On each end of every stator tooth, something must keep the winding off the core's edge and in its place. Distances are from the motor's axis, heights from the end of the stack.

- The tooth is 17 mm wide and runs from 64.5 to 86 mm; beyond it lies the yoke. Inside 64.5 mm it widens into a shoe, up to 28.5 mm across, which reaches in to 60 mm.
- Slot papers, 0.25 mm thick, line both flanks and stand 3 mm high. The wire must turn above their edges.
- The coil is 82 turns of 1.18 mm enamelled wire, wound under tension by a needle. It builds up to 11.7 mm thick at the yoke.
- Neighbouring teeth stand 30 degrees apart, and the needle needs 5 mm between coils.
- At the stack's rear end a circuit board, which reaches from 65 to 92 mm, rests on top at 17.5 mm.
- The rotor's space ends at 60 mm.
- Resin is poured round everything afterwards.
- 120,000 a year.

The wire pulls this piece onto the tooth, so it needs no fastening of its own, only a stiff, insulating shape. I mould it in flame-retardant PBT with 30 % glass.

A saddle 17 mm wide nests between the two papers. Its crown is 4.5 mm high with 1.5 mm rounds, so the curve begins at 3 mm, level with the papers' edges, and the wire passes over them without a sharp bend. The coil then reaches 4.5 + 11.7 = 16.2 mm, below the board.

Two cheeks, 1.5 mm thick at the foot and, with their draft, 1.1 mm at the top, hold the turns. The outer one is 40.8 mm wide, as wide as the coil at the yoke; the inner one is only 17 mm wide at the tooth's neck and 20 mm on the shoe, and doesn't reach the shoe's tips. Both are 17.5 mm high, and the outer one carries the board.

The saddle is cored out from below on both sides of a middle rib. That leaves walls of 1.5 to 2 mm, which cool evenly. The mould parts on the face that lies on the stack.

The model, in FreeCAD:

```python
"""Tooth insulator."""

import math
import FreeCAD as App
import Part
from FreeCAD import Vector

TEETH, TOOTH_W, TOOTH_NECK, YOKE_AT = 12, 17, 64.5, 86
LINER_PROUD = 3
BOBBIN_WALL, BOBBIN_CROWN, BOBBIN_HIGH = 1.5, 4.5, 17.5
BOBBIN_ROUND = BOBBIN_CROWN - LINER_PROUD                       # the wire turns the corner above the paper's edge
COIL_GAP = 5
COIL_OUT = YOKE_AT - 0.5


def tan(degrees):
    return math.tan(math.radians(degrees))


def mirrored(points):
    return [(x, -y) for x, y in points]


def coil_half_width(along):
    return along * tan(180 / TEETH) - COIL_GAP / 2


def polygon(points, z):
    corners = [Vector(x, y, z) for x, y in points]
    return Part.makePolygon(corners + corners[:1])


def rounded_rectangle(x, y, z, length, width, radius):
    arcs = []
    for i, (sx, sy) in enumerate([(1, 1), (-1, 1), (-1, -1), (1, -1)]):
        center = Vector(x + sx * (length / 2 - radius), y + sy * (width / 2 - radius), z)
        arcs.append(Part.makeCircle(radius, center, Vector(0, 0, 1), 90 * i, 90 * (i + 1)))
    edges = []
    for i in range(4):
        edges.append(Part.makeLine(arcs[i - 1].Vertexes[-1].Point, arcs[i].Vertexes[0].Point))
        edges.append(arcs[i])
    return Part.Wire(edges)


def bobbin_cheeks():
    """The two walls between which the wire lies; they stand on the tooth's shoe and on the yoke, outside the liners."""
    shoe_wires, yoke_wires = [], []
    for z in (0, BOBBIN_HIGH):
        inset = z * tan(0.6)
        slant = inset * math.sqrt(2)                            # the cheek's ends run at 45 degrees
        neck = (TOOTH_NECK - inset, TOOTH_W / 2 + inset - slant)
        shoe = (TOOTH_NECK - BOBBIN_WALL + inset, TOOTH_W / 2 + BOBBIN_WALL - inset - slant)
        shoe_wires.append(polygon(mirrored([shoe, neck]) + [neck, shoe], z))

        near, far = YOKE_AT + inset, YOKE_AT + BOBBIN_WALL - inset
        half = coil_half_width(COIL_OUT) - inset
        yoke_wires.append(polygon([(near, -half), (far, -half), (far, half), (near, half)], z))
    return [Part.makeLoft(wires, True, True) for wires in (shoe_wires, yoke_wires)]


def bobbin_pockets():
    """The saddle is cored out from the stack's side, to both sides of a rib."""
    width = (TOOTH_W - 3 * BOBBIN_WALL) / 2
    length = YOKE_AT - TOOTH_NECK - 1
    depth = BOBBIN_CROWN - BOBBIN_WALL
    inset = depth * tan(2)
    pockets = []
    for side in (-1, 1):
        x, y = (TOOTH_NECK + YOKE_AT) / 2, side * (width + BOBBIN_WALL) / 2
        bottom = rounded_rectangle(x, y, 0, length, width, 1)
        top = rounded_rectangle(x, y, depth, length - 2 * inset, width - 2 * inset, 1 - inset)
        pockets.append(Part.makeLoft([bottom, top], True, True))
    return pockets


def make_insulator():
    """Stands on the end of the tooth that lies on +x, nested between the ends of two liners."""
    x = TOOTH_NECK - BOBBIN_WALL / 2
    low, high = TOOTH_W / 2, TOOTH_W / 2 - BOBBIN_CROWN / tan(89)
    profile = Part.makePolygon([
        Vector(x, -low, 0),
        Vector(x, low, 0),
        Vector(x, high, BOBBIN_CROWN),
        Vector(x, -high, BOBBIN_CROWN),
        Vector(x, -low, 0),
    ])
    saddle = Part.Face(profile).extrude(Vector(YOKE_AT - TOOTH_NECK + BOBBIN_WALL, 0, 0))
    crown_edges = [e for e in saddle.Edges
                   if e.CenterOfMass.z > BOBBIN_CROWN - 0.01 and abs(e.CenterOfMass.y) > 1]
    saddle = saddle.makeFillet(BOBBIN_ROUND, crown_edges)

    insulator = saddle.fuse(bobbin_cheeks()).removeSplitter()
    return insulator.cut(bobbin_pockets()).removeSplitter()


result = make_insulator()
Part.show(result)
```
